A soft finger works by the lengthening of a rubber tube under oil pressure. Left alone, the tube would balloon instead. Thin rings along it prevent that, and this note is for one of them.

The nitrile tube is 18 mm outside, 10 mm inside, 70 Shore A. Pressure reaches 1.75 MPa. With the finger fully curled, each ring looks after about 5 mm of tube. The finger's links pass 12.8 mm from the tube's axis. Nothing else locates the rings, so they must stay where they are set while the tube stretches and bends. When the finger bends sideways, neighbouring rings come together on the inside of the bend and should tilt against each other without catching.

One hand takes 57, so the year's need is 114.

Take the rubber as carrying nothing: 1.75 MPa × 8.9 mm × 5 mm gives 78 N of hoop tension. A ring 23 mm outside, 17.8 mm inside and 2.4 mm long has a section of 5.8 mm² after its chamfers, so it works at 13 MPa. PLA bears that.

For 114 simple rings a year, printing needs no tooling. They lie flat, so the strands follow the hoop, and fine 0.1 mm layers keep the short height accurate.

The bore is 0.2 mm smaller than the tube. That light grip holds each ring in its place without glue. Small 0.3 mm chamfers inside help it onto the tube and keep edges off the rubber.

Outside, the ring stays 1.3 mm clear of the links. Its rim is chamfered by 0.6 mm on both sides, so that touching rings can lean on each other.

The model, in CadQuery:

```python
"""Restraining ring. It grips the tube. Its chamfered rim lets it lean on its neighbours in a sideways bend."""

import cadquery as cq

TUBE_D = 18
GRIP_BORE = TUBE_D - 0.2  # grips the tube, so that the ring stays where it is set
RING_D = 23
THIN_RING_W = 2.4
THIN_RING_RIM = 0.6
LEAD_IN = 0.3

result = (
    cq.Workplane("XY")
    .circle(RING_D / 2)
    .extrude(THIN_RING_W / 2, both=True)
    .faces("<Z or >Z")
    .edges()
    .chamfer(THIN_RING_RIM)
    .cut(cq.Workplane("XY").circle(GRIP_BORE / 2).extrude(THIN_RING_W, both=True))
    .faces("<Z or >Z")
    .edges(cq.selectors.RadiusNthSelector(0))
    .chamfer(LEAD_IN)
)
```
